Each of a drone's three spray heads, under 0.2 kg, hangs from a 12 mm tube, and this part joins the tube to the head and closes it against pesticide mist. Take heights from the head's lowest point: the head's round bore, 24.6 mm across, opens upward at 93 mm, where its wall is 30 mm outside; the motor inside ends at 63.8 mm and is to be held down by a foam ring, 24 mm outside and 18 inside, squeezed from 3 to 2 mm. The tube ends at 76 mm, an M3 bolt crosses everything along y at 84, and the bore's wall has a 2.5 mm drain toward −x at 76. Two motor leads come down the tube through a rubber bung, 4.5 mm long, made for a 6 mm hole. Yearly need: 180.

One plug can do four jobs here: carry the tube, seal the bore, hold the bung and press on the motor. Its stepped inside and cross holes print in PA12 without tooling.

The plug is 24.3 mm across, 0.3 mm under the bore, and a 30 mm shoulder sits on the head's rim. From there the top slopes off, so liquid runs down it. Only on a flat ring, 2.35 mm wide round the tube, can drops stand until they dry or seep into the tube's socket, which drains.

A groove with a 20.7 mm root takes a 20 × 2.5 mm O-ring. It leaves 1.95 mm for the 2.5 mm cord, a squeeze of 22%.

The tube stands 27 mm deep in a 12.3 mm socket, on a floor 4.5 mm thick. The floor's 6 mm hole suits the bung. Water that runs down the tube leaves through a 2.5 mm hole at floor level, in line with the head's drain.

Below the floor a skirt reaches down to 65.8 mm, 2 mm above the motor, which sets the foam's squeeze.

The part in OpenSCAD (millimetres):

```openscad
// Head cap. Seals the casing with an O-ring and a floor bored for the lead bung, takes the rod, and presses a foam ring down on the motor with its skirt.

$fn = 96;

M3_CLEAR = 3.4;
DROP_D = 12;
DROP_Z = 76;
DROP_WINDOW = [6, 18];
BUNG_L = 4.5;
CASING = [[17, 20.5], [19.5, 22], [19.5, 26], [15, 39], [15, 93]];  // radius, height
CASING_TOP = CASING[len(CASING) - 1][1];
CASING_BOLT_Z = 84;
CASING_BORE = 24.6;
HEAD_CAP = [[15, 93], [14.5, 97], [9, 103]];
HEAD_GROOVE = [20.7, 69.6, 73];
WEEP_D = 2.5;
SPIN_MOTOR_Z = 33;
SPIN_MOTOR = [24.2, 18.3, 30.8];
CUSHION_ROOM = 2;

// A solid of revolution about z from [radius, z] corners.
module turned(profile) {
    rotate_extrude() polygon(profile);
}

DROP_BORE = DROP_D + 0.3;
SPIN_MOTOR_TOP = SPIN_MOTOR_Z + SPIN_MOTOR[2];

r = CASING_BORE / 2 - 0.15;
skirt = SPIN_MOTOR_TOP + CUSHION_ROOM;
top = HEAD_CAP[len(HEAD_CAP) - 1][1];
root = HEAD_GROOVE[0];
low = HEAD_GROOVE[1];
high = HEAD_GROOVE[2];
bung = DROP_WINDOW[0] / 2;
floor_z = DROP_Z - BUNG_L;

difference() {
    turned([
        [r - 2.8, skirt], [r - 0.5, skirt], [r, skirt + 0.5],
        [r, low], [root / 2, low], [root / 2, high], [r, high],
        [r, CASING_TOP], each HEAD_CAP,
        [DROP_BORE / 2 + 0.5, top], [DROP_BORE / 2, top - 0.5],
        [DROP_BORE / 2, DROP_Z], [bung, DROP_Z],
        [bung, floor_z], [DROP_BORE / 2, floor_z],
        [r - 2.8, skirt + 2.5]
    ]);
    translate([0, 0, CASING_BOLT_Z])
        rotate([-90, 0, 0])
            cylinder(h = 2 * CASING_BORE, r = M3_CLEAR / 2, center = true);
    translate([-bung - 1, 0, DROP_Z])
        rotate([0, -90, 0])
            cylinder(h = CASING_BORE, r = WEEP_D / 2);
}
```
